- Keeps a small push-on adapter from shaking off its storage stub. 200,000 a year.
- Datum: adapter's axis. The ring lives in a groove 8.3 mm in diameter and 0.7 mm wide, reached only through a 7.2 mm round mouth. It must stay in when the adapter is off.
- The stub is a 6 mm hexagon, 6.9 mm over corners. In the stored place, five corners are cut down to a radius of 3.15 mm at the ring, on a 14 degree ramp. The sixth is left at 3.45 mm.
- The ring must press inwards on the ramp, and also pass over the uncut hexagon.
- No lubrication, rain and salt, thousands of cycles.

An open ring of round wire can do all this: it squeezes to go in, spreads over the corners and closes on the ramp.

Wire of 0.6 mm fits the 0.7 mm groove. Spread over the hexagon the ring measures 6.9 + 1.2 = 8.1 mm outside, which the 8.3 mm groove still takes.

In the stored place it spans one plain corner and the ramp opposite, about 6.6 mm inside. That sets the centre-line radius at 3.6 mm and the outside at 7.8 mm.

The wire covers 320 degrees. The gap is about 2.5 mm along the centre line, and squeezing the ring to 7.2 mm uses 1.9 of it, so the ends do not meet.

Stainless spring steel 301 needs no plating, which would wear off on the corners. The ring is bent tighter than it sits, so it always presses inwards. Free, it must measure 7.5 mm outside: 0.3 mm more than the mouth, which keeps it from falling out, and 0.3 mm less than in the stored place, so it still presses.

Spreading it from there over the hexagon takes the centre-line radius from 3.45 to 3.75 mm. That bends the wire to 190,000 x 0.3 x (1/3.45 - 1/3.75) = about 1,300 MPa, against a tensile strength of some 2,000 MPa. Bent as tight as the 7.2 mm mouth, it would reach about 2,100 MPa and take a set, and hardly anything would hold it in the groove.

The model, in OpenSCAD:

```openscad
/*
Spring ring, drawn as it sits in the stored place, not free.

The origin is the ring's own centre, with its axis along Z. In the stored place it lies 0.14 mm off the adapter's axis.
*/

$fn = 96;

PLATING = 0.03;
BIG_AF = 6;
BORE_L = 9;
RING_WIRE = 0.6;
RING_ARC = 320;
GROOVE_AT = 1.5;
NOTCH_AT = 7.9;
NOTCH_D = 6.1;
NOTCH_RAMP = 14;

function corners(af) = af / cos(30);

// Across the corners of a key before it is plated.
function key_depth(af) = corners(af - PLATING);

RING_OUT = NOTCH_D / 2 + (NOTCH_AT - BORE_L + GROOVE_AT) * tan(NOTCH_RAMP) + RING_WIRE / 2 / cos(NOTCH_RAMP);
RING_R = ((key_depth(BIG_AF) + RING_WIRE) / 2 + RING_OUT) / 2;  // it spans the notch's ramp and the plain inner corner

module ring() {
    rotate_extrude(angle = RING_ARC)
        translate([RING_R, 0])
            circle(d = RING_WIRE);
}

ring();
```
